This part joins the shaft, magnet ring and propeller of a small outer-rotor motor. Heights are from the motor's mounting face.

- Shaft: 2.015 mm seat, pressed in from below until its flange stops at height 5.8.
- Steel ring: top at 6.2, with a 12.6 mm bore down to a step at 5.5. Press fit, later bonded.
- Twelve magnets, 2.4 mm wide, stand inside the ring between radii 5.2 and 5.98, tops at 5.5. They need an even pitch while their glue sets.
- Propeller hub, 4.8 mm across, seats at 7.6.
- Fixed coils reach height 5.5 out to a radius of 4.35.
- 50,000 rpm, 2.7 mN m peak; the coils need cooling air.
- 12,000 a year, used outdoors.

At 50,000 rpm everything must run true, so cone, rim and bore are turned in one chucking from 7075-T6 bar. The windows are then milled from above and the magnet seats from below.

The rim is 12.63 mm, 0.03 tight in the ring, and seats on its step. The bore is 2 mm, 0.015 tight on the shaft. The underside lies at 5.8, which leaves 0.3 mm over the coils.

Four spokes 2.2 mm wide link hub and rim, and the openings between them let air through to the coils. The top falls in twelve small steps from the propeller's seat to the edge, and each spoke has a groove near its outer end.

Under the rim hang twelve fingers, 0.8 mm long. The seats between them are 2.44 mm wide, so each magnet finds its place with 0.02 mm of glue on either side.

The part in build123d (millimetres):

```python
"""Bell cap."""

import math
from build123d import *

BELL_D, YOKE_BORE, YOKE_Z, YOKE_H = 13.4, 12, 2.8, 3.4
RIM_D, RIM_Z, RIM_PRESS = 12.6, 5.5, 0.03  # the cap is pressed into the ring, down to a step, and the magnets' glue bonds both
MAGNETS = 12
MAGNET_W = 2.4
GLUE_GAP = 0.02
FINGER_Z, FINGER_D, RECESS_D = 4.7, YOKE_BORE - 0.1, 11  # fingers under the cap's rim set the pitch of the magnets
CAP_Z, CAP_EDGE_Z, CAP_TOP, CAP_SEAT_D, CAP_STEPS = 5.8, 6.4, 7.6, 4.6, 12
CAP_BORE = 2
SPOKES, SPOKE_W, WINDOW_IN, WINDOW_OUT, WINDOW_R = 4, 2.2, 2.5, 5.4, 0.55
SPOKE_GROOVE_W, SPOKE_GROOVE_FROM, SPOKE_GROOVE_Z = 1, 4.7, 6.3  # the cutter leaves the groove's inner end round


def outline(corners, closed=True):
    """Lines through corners (x, y, radius), each rounded by its radius: a face, or the edges of an open run."""
    points, runs = [Vector(c[0], c[1]) for c in corners], []
    for k, (point, corner) in enumerate(zip(points, corners)):
        if len(corner) < 3 or not corner[2]:
            runs.append((point, point, None))
            continue
        back, on = (points[k - 1] - point).normalized(), (points[(k + 1) % len(points)] - point).normalized()
        half = math.radians(back.get_angle(on)) / 2
        start, end = (point + way * (corner[2] / math.tan(half)) for way in (back, on))
        runs.append((start, end, Edge.make_three_point_arc(start, point + (back + on).normalized() * (corner[2] / math.sin(half) - corner[2]), end)))
    edges = []
    for k, (_, end, arc) in enumerate(runs):
        edges += [arc] if arc else []
        edges += [Edge.make_line(end, runs[(k + 1) % len(runs)][0])] if closed or k + 1 < len(runs) else []
    if not closed:
        return edges
    face = Face(Wire(edges))
    return face if face.normal_at().Z > 0 else -face


def turned(profile):
    """A section (radius, height) in the XZ plane, to revolve."""
    return Plane.XZ * outline(profile)


YOKE_TOP, CAP_D = YOKE_Z + YOKE_H, RIM_D + RIM_PRESS


def cap_steps():
    """The ribbed cone, (radius, height) from the propeller's seat out to the edge."""
    run, rise = (CAP_D - CAP_SEAT_D) / 2 / CAP_STEPS, (CAP_TOP - CAP_EDGE_Z) / CAP_STEPS
    return [(CAP_SEAT_D / 2 + (k + out) * run, CAP_TOP - (k + 1) * rise) for k in range(CAP_STEPS) for out in (0, 1)]


def between_spokes(inner, outer, corner=0):
    with BuildSketch(mode=Mode.PRIVATE) as sectors:
        Circle(outer)
        Circle(inner, mode=Mode.SUBTRACT)
        with PolarLocations(0, SPOKES // 2, angular_range=180):
            Rectangle(3 * outer, SPOKE_W, mode=Mode.SUBTRACT)
        if corner:
            fillet(sectors.vertices(), corner)
    return sectors.faces()


def cap_windows():
    return between_spokes(WINDOW_IN, WINDOW_OUT, WINDOW_R)


def cap_hollows():
    """Between the spokes the rim is lowered to the steel ring."""
    return between_spokes(WINDOW_IN, BELL_D, WINDOW_R)


with BuildPart() as cap:
    revolve(turned([(CAP_BORE / 2, CAP_TOP), (CAP_SEAT_D / 2, CAP_TOP), *cap_steps(), (CAP_D / 2, RIM_Z), (FINGER_D / 2, RIM_Z), (FINGER_D / 2, FINGER_Z),
                    (RECESS_D / 2, FINGER_Z), (RECESS_D / 2, CAP_Z), (CAP_BORE / 2, CAP_Z)]), Axis.Z)
    extrude(cap_windows(), amount=CAP_TOP, dir=(0, 0, 1), mode=Mode.SUBTRACT)
    with BuildSketch(Plane.XY.offset(YOKE_TOP)):
        add(cap_hollows())
    extrude(amount=CAP_TOP, mode=Mode.SUBTRACT)
    with BuildSketch(Plane.XY.offset(SPOKE_GROOVE_Z)):
        with PolarLocations((SPOKE_GROOVE_FROM + BELL_D / 2) / 2, SPOKES):
            SlotCenterToCenter(BELL_D / 2 - SPOKE_GROOVE_FROM, SPOKE_GROOVE_W)
    extrude(amount=CAP_TOP, mode=Mode.SUBTRACT)
    with BuildSketch(Plane.XY.offset(RIM_Z)):  # a seat for each magnet
        with PolarLocations(RECESS_D / 2, MAGNETS):
            Rectangle(MAGNET_W, MAGNET_W + 2 * GLUE_GAP)
    extrude(amount=-CAP_TOP, mode=Mode.SUBTRACT)

result = cap.part
```
